A hub motor's fixed axle lies in a groove under an aluminium carrier. This part closes the groove and holds the axle still. Heights are from the axle's centre.

- The axle is 17 mm in diameter, with level flats at +7 and -7. The upper flat bears on the groove.
- The carrier's underside is at -6, 52 mm long across the axle and 32 mm wide along it. It has M6 threads 15 mm to each side of the axle, for screws at 8 N m.
- The motor's reaction torque peaks at 12 N m, in both directions.
- The assembly moves 12 mm up and 15 mm down through a floor opening, 56 mm across the axle and 64 mm along it.
- Floor dirt and cleaning water reach it.
- 600 a year.

The axle's lower flat stands 1 mm below the carrier, so a flat plate clamps the axle before it can touch the carrier. No machined step is needed.

Each M6 screw at 8 N m pulls about 8 / (0.2 × 0.006) = 6.7 kN. The flat's edge is 4.8 mm from the centre and the screw 15 mm, a lever of 10.2 mm. Across a 30 mm width, 8 mm plate sees 68,000 / 320 = 213 MPa. A 6 mm plate would see about 380 MPa, above the 355 yield of S355.

The two screws' 13.4 kN acting at the flat's edge can resist about 64 N m, well over the motor's 12.

The outline is 52 × 30 mm with R4 corners, which leaves 2 mm to each side of the floor opening. The plate is laser cut with two 6.6 mm holes, tumbled to take off the edges, and zinc plated against water.

The model, in build123d:

```python
"""Axle cap. x runs across the axle, y along it; z = 0 is the underside, 15 below the axle's centre, and the top bears on the lower flat."""

from functools import cache
from build123d import *

BAR = 8
CLEAR = {3: 3.4, 4: 4.5, 5: 5.5, 6: 6.6, 8: 9}  # ISO 273 medium
CARRIER_W = 32
SADDLE_L = 52
CAP_SCREW_X = 15
CUT = Mode.SUBTRACT


def circles(d, at, mode=CUT):
    with Locations(*at):
        Circle(d / 2, mode=mode)


CAP_SCREWS = [(CAP_SCREW_X, 0), (-CAP_SCREW_X, 0)]


@cache
def make_axle_cap():
    with BuildPart() as cap:
        with BuildSketch():
            RectangleRounded(SADDLE_L, CARRIER_W - 2, 4)
            circles(CLEAR[6], CAP_SCREWS)
        extrude(amount=BAR)
    return cap.part


result = make_axle_cap()
```
